Your part lifts the water through a pool robot: 5 litres a second against 0.04 bar, straight up a round duct.

The motor turns at 2,800 rpm, anticlockwise seen from above, and gives 0.14 N m, part of which the shaft seals use. Its upright shaft is 8 mm across. Call the start of its two flats z = 0: they are 6 mm apart and end with the shaft at z 11. The end has an M4 thread, 11 mm deep. The duct's bore is 66.5 mm from z 0.5 upward, and a guard closes it at z 36.5.

The water has passed a 0.18 mm filter, holds chlorine or salt, and reaches 35 °C. It must come off with a screwdriver when the seals are changed. One goes into each robot, 20,000 a year.

Much flow at little pressure calls for an axial propeller. At 64 mm across it clears the bore by 1.25 mm a side, enough for fine grit and for the slight swelling of wet nylon.

Four left-hand blades rise 8.5 mm in 66°, or 46 mm a turn. At 46.7 turns a second that is 2.2 m/s, against the 1.7 m/s that 5 litres needs past the 16 mm hub. The rest allows for slip. The useful power is 20 W, or 0.07 N m; the other half of the motor's torque covers blade losses and seals, to be tested.

The blades are 2.2 mm thick at most and thin to 0.6 mm at the tail, since blunt edges waste torque. Glass-filled PA6 keeps them stiff. They cover 264° together and don't overlap, so they need no slides in a two-part mould. The hub's side is straight for the same reason, 16 mm across from z 2.5 to 13.5, and tapers only above that. The mould's lower half reaches up under the blades' tails, to z 12.7; a hub that narrowed all the way from z 2.5 to its top would be 0.14 mm a side slimmer there, and catch it. The straight side needs no draft, since the nylon shrinks away from the steel round it.

The hub's bore has two flats, 11 mm deep. An M4 screw, sunk in the top, pulls it on to the shaft's end.

The model, in FreeCAD:

```python
"""Impeller. Turning anticlockwise, seen from above, it lifts 5 litres a second at 0.04 bar and, with its seals, takes 0.13 N m."""

import FreeCAD as App
import Part
from FreeCAD import Vector
from math import cos, radians, sin, tan

SHAFT_D = 8
SHAFT_FLATS = 6
FLAT_L = 11
IMPELLER_D, IMPELLER_HUB, BLADES, BLADE_ARC, BLADE_RISE, BLADE_Z = 64, 16, 4, 66, 8.5, 3.5
BLADE_FOIL = [(0, 0.6), (3, 1.3), (10, 1.9), (20, 2.2), (33, 2.1), (46, 1.7), (56, 1.2), (63, 0.8), (BLADE_ARC, 0.6)]  # degrees from the nose, and thickness


def polar(r, turn, z=0):
    return Vector(r * cos(radians(turn)), r * sin(radians(turn)), z)


def polygon(points):
    return Part.makePolygon(points + points[:1])


def rectangle(length, width, z):
    x, y = length / 2, width / 2
    return polygon([Vector(-x, -y, z), Vector(x, -y, z), Vector(x, y, z), Vector(-x, y, z)])


def turned(*points):
    """A solid of revolution about z. A point is (r, z)."""
    profile = Part.Face(polygon([Vector(r, 0, z) for r, z in points]))
    return profile.revolve(Vector(0, 0, 0), Vector(0, 0, 1), 360)


def flat_bore(z0, z1):
    """Takes the output shaft's end with its two flats."""
    d, flats, width, h = SHAFT_D + 0.25, SHAFT_FLATS + 0.3, 12, z1 - z0
    draft = h * tan(radians(0.6))
    pilot = Part.makeCone(d / 2, d / 2 - draft, h, Vector(0, 0, z0))
    prism = Part.makeLoft([rectangle(flats, width, z0), rectangle(flats - 2 * draft, width - 2 * draft, z1)], True, True)
    return pilot.common(prism)


def blade_middle(turn):
    return BLADE_Z + 1 + BLADE_RISE * turn / BLADE_ARC


def helicoid(r0, r1):
    """A blade with a rounded nose and a thin tail, about a left-hand screw surface."""
    corners = ((r0, -1), (r1, -1), (r1, 1), (r0, 1))
    sections = [polygon([polar(r, -turn, blade_middle(turn) + side * thickness / 2) for r, side in corners]) for turn, thickness in BLADE_FOIL]
    return Part.makeLoft(sections, True, False, False, 8)


r, low, seat, top = IMPELLER_HUB / 2, 0, FLAT_L, FLAT_L + 6
blade = helicoid(r - 1.5, IMPELLER_D / 2)
blades = [blade.rotated(Vector(0, 0, 0), Vector(0, 0, 1), i * 360 / BLADES) for i in range(BLADES)]
# the hub is straight to just above the blades' tails, so that both halves of the mould draw
hub = turned((0, low), (6, low), (r, low + 2.5), (r, blade_middle(BLADE_ARC) + 0.5), (r - 0.2, top), (5.2, top), (5, seat + 2), (0, seat + 2))
impeller = hub.fuse(blades).removeSplitter()
impeller = impeller.cut(flat_bore(low, seat)).cut(Part.makeCylinder(4.4 / 2, 4, Vector(0, 0, seat - 1)))

result = impeller.removeSplitter()
Part.show(result)
```
